In a thermal cycler, liquid spilled beside the sample block must not run down to the Peltier modules underneath. Please design the seal.

Everything is centred on the block. A cold plate, 140 x 118, forms the floor. The block's underside and the deck's underside both lie 4 above it. The block is 110 x 74 and stands in a deck window of 130 x 88, so there is an open gap all round it. Between block and cold plate are two modules, 50 x 50, centred at x = ±27, with leads reaching y = 30.5. A thermal fuse, glued under the block at x = 18, reaches y = -32.75. The block's clamping screws are at y = ±27. Four 7 mm spacers stand at x = ±38, y = ±52.5.

The block cycles between 4 and 99 °C. The seal should not take clamping force from the modules or carry much heat. 300 a year.

Block and deck end at the same height, so one flat ring can seal against both and bridge the gap between them. That saves a second seal and a joint.

The ring is 140 x 98 outside, which puts 5 mm under the deck's edge on every side and just meets the spacers. Inside it is 104.4 x 66. That clears the modules by 0.2 as drawn and leaves their leads, the fuse and the screws inside the dry area. A die holds foam only to about 0.5, so the ring may touch the modules' edges. That does no harm, but none of it may lie on top of them or under the fuse when the block goes on. The block's rim covers the ring by 2.8 at the ends and 4 along the sides.

Closed-cell foam suits both wishes: it is soft, so it takes little force from the modules, and it insulates. It must be silicone foam: polyethylene foam softens below the block's 99 °C, stays flat and then lets liquid past. At 5.5 thick in a 4 mm space it is squeezed by 27%, enough to follow small differences in height between block and deck.

The shape is flat with one opening, so it is cut in one stroke on a steel-rule die.

CAD program (CadQuery, mm):

```python
"""Block seal."""

import cadquery as cq

PELTIER_X = 27
TRENCH = (130, 88)
BLOCK_SEAL_T = 5.5
COLD_SIZE = (140, 118, 16)


def pads(w, h, r):
    return cq.Sketch().rect(w, h).vertices().fillet(r)


result = (
    cq.Workplane("XY")
    .placeSketch(pads(COLD_SIZE[0], TRENCH[1] + 10, 5))
    .extrude(BLOCK_SEAL_T)
    .placeSketch(pads(2 * PELTIER_X + 50.4, 66, 1))
    .cutThruAll()
)
```
